- One of the two legs of a lower wishbone on an off-road vehicle; this one also carries the suspension strut.
- Datum: the pivot axis, where the wheel axle's vertical plane crosses it. Distances are outward and forward.
- Inner end: a steel eye, 34.9 mm across and 48 long, lying on the pivot axis with its middle 86.5 mm forward.
- Outer end: an upright steel cup, 47.6 mm across, 300 mm outward and 0 forward. The other leg meets it from behind.
- Strut: its seat is welded on top of this leg; the strut's eye is 188 mm outward, 50 forward and 36 above the pivot's level.
- Load: a bump of 5.5 kN upward at the cup, held down by the strut.
- Stones, mud and road salt.
- 240 a year.

The leg is a beam held at both ends and pressed down by the strut. Along the leg, from cup to strut is 121 mm, so the bump bends it with 5.5 kN × 121 mm = 666 N m.

I choose square tube in S355, 31.75 mm with a 3.2 mm wall. Its modulus with rounded corners is about 3,000 mm³, which gives 222 MPa. A 25.4 × 2.3 mm tube, with about 1,430 mm³, would reach about 470 and yield. The flat top gives the strut's seat a face to stand on. The seat is some 12 mm off the leg's axis, and a closed section takes that twist easily.

The tube is sawn, and both ends are coped to fit the round eye and cup, so the welds have no gap to fill. Because the leg runs in at 15 degrees, I aim its axis at 90 mm forward, not 86.5. The slanted saddle then lies in the middle of the eye and leaves at least 5.5 mm of land on each side for the weld.

The model, in CadQuery:

```python
"""Lower front leg. It is built along z, toward the cup, with x up and y forward; its origin is on the pivot axis, 90 mm forward of the datum.
The constants are places on the vehicle: x outward from its middle, y rearward from the wheel's axle, z up from the ground."""

import cadquery as cq

X, Y, Z = cq.Vector(1, 0, 0), cq.Vector(0, 1, 0), cq.Vector(0, 0, 1)
TYRE_R = 317.5
AXLE_Z = TYRE_R
KINGPIN_X, ARM, BALL_RISE = 535, 300, 107.5
PIVOT_X, LOWER_Z = KINGPIN_X - ARM, AXLE_Z - BALL_RISE
SPRUNG_LEG, SPRUNG_WALL = 31.75, 3.2
EYE_D = 34.925
ROOT_Y, CUP_Y = -90, -7.5  # where the leg's axis meets eye and cup
CUP_D = 47.625


def square_tube(size, wall, length):
    outer = cq.Workplane("XY").rect(size, size).extrude(length).edges("|Z").fillet(wall + 0.5)
    bore = cq.Workplane("XY").rect(size - 2 * wall, size - 2 * wall).extrude(length).edges("|Z").fillet(0.5)
    return outer.cut(bore)


def leg_copes(start, end):
    """Centre, direction and diameter of the two saddle cuts, along the leg's own z with its x upward."""
    own = cq.Plane(origin=start, xDir=Z, normal=end - start)
    return [(cq.Vector(0, 0, 0), own.toLocalCoords(start + Y), EYE_D),
            (own.toLocalCoords(cq.Vector(KINGPIN_X, 0, LOWER_Z)), X, CUP_D)]


start, end = cq.Vector(PIVOT_X, ROOT_Y, LOWER_Z), cq.Vector(KINGPIN_X, CUP_Y, LOWER_Z)
length = (end - start).Length

tube = square_tube(SPRUNG_LEG, SPRUNG_WALL, length)
for centre, along, d in leg_copes(start, end):
    tube = tube.cut(cq.Workplane(cq.Plane(origin=centre, normal=along)).circle(d / 2).extrude(40, both=True))

result = tube
```
